Each of our robots carries two satellite antennas above its sheet-metal roof, and each needs a short post: 200 a year.

Below, the post stands on the roof over a 10.5 hole through 5.5 of steel, which can be reached from underneath. Above, the antenna has a 5/8-11 UNC thread, 22 deep, and weighs 0.42 kg. Its cable connector is 53 off the axis; plug and boot end 17 below the antenna's seat, and the cable then needs at least 40 down to the roof. Keep the seat under 100 above the roof, because of overhead pipes.

Someone will lean on it: allow 100 N sideways, 31 above the seat. It must tighten with a spanner and stand outdoors-grade damp.

The cable sets the height: 17 + 40 = 57 mm at least, so I put the seat at 61 mm.

I turn the post from 20 mm hexagon bar. The lowest 13 mm keep the hexagon, which gives both a foot on the roof and a grip for the spanner. Above it the post is 13 mm thick, with a 19 mm shoulder for the antenna to seat on, and then 19 mm for its thread, inside the 22 available. An M10 stud, 16 mm long, goes through the roof and leaves room for a full nut.

The weakest place is the stud's relief, 7.8 mm thick. If the clamped foot gave no help, 100 N at about 94 mm would make 9.4 N·m there, or 202 MPa. 6061-T6 yields near 275 MPa, so aluminium will do. It also turns quickly and, with a powder coat, stands the damp.

The model, in build123d:

```python
"""Antenna post."""

from build123d import *

MAST_HEX, MAST_COLLAR, MAST_D, MAST_RISE, MAST_STUD, MAST_RELIEF = 20, 13, 13, 61, 16, 2.15
MAST_THREAD = 15.875
MAST_SCREWED = 19
MAST_RUN_OUT = 3.15
MAST_SEAT = 19
MAST_SEAT_HEIGHT = 3


def outline(points, plane=Plane.XY, radius=0):
    """A polygon, with all corners rounded if a radius is given."""
    turning = sum(a[0] * b[1] - b[0] * a[1] for a, b in zip(points, [*points[1:], points[0]]))
    with BuildSketch(plane) as sketch:
        Polygon(*(points if turning > 0 else points[::-1]), align=None)
        if radius:
            fillet(sketch.vertices(), radius)
    return sketch.sketch


def half_section(*points):
    """(radius, z) round the half section of a turned piece."""
    return outline(points, Plane.XZ)


r, neck, under, start, top = MAST_THREAD / 2, MAST_D / 2, MAST_RISE - MAST_SEAT_HEIGHT, MAST_RISE + MAST_RUN_OUT, MAST_RISE + MAST_SCREWED
with BuildPart() as post:
    with BuildSketch():
        RegularPolygon(MAST_HEX / 2, 6, major_radius=False)
    extrude(amount=MAST_COLLAR)
    revolve(half_section((0, MAST_COLLAR), (neck, MAST_COLLAR), (neck, under), (MAST_SEAT / 2, under), (MAST_SEAT / 2, MAST_RISE), (neck, MAST_RISE),
                         (neck, start), (r, start), (r, top - 1.5), (r - 1.5, top), (0, top)), Axis.Z)
    revolve(half_section((0, 0), (3.9, 0), (3.9, -MAST_RELIEF), (5, -MAST_RELIEF), (5, 1 - MAST_STUD), (4, -MAST_STUD), (0, -MAST_STUD)), Axis.Z)  # M10 stud with its relief

result = post.part
```
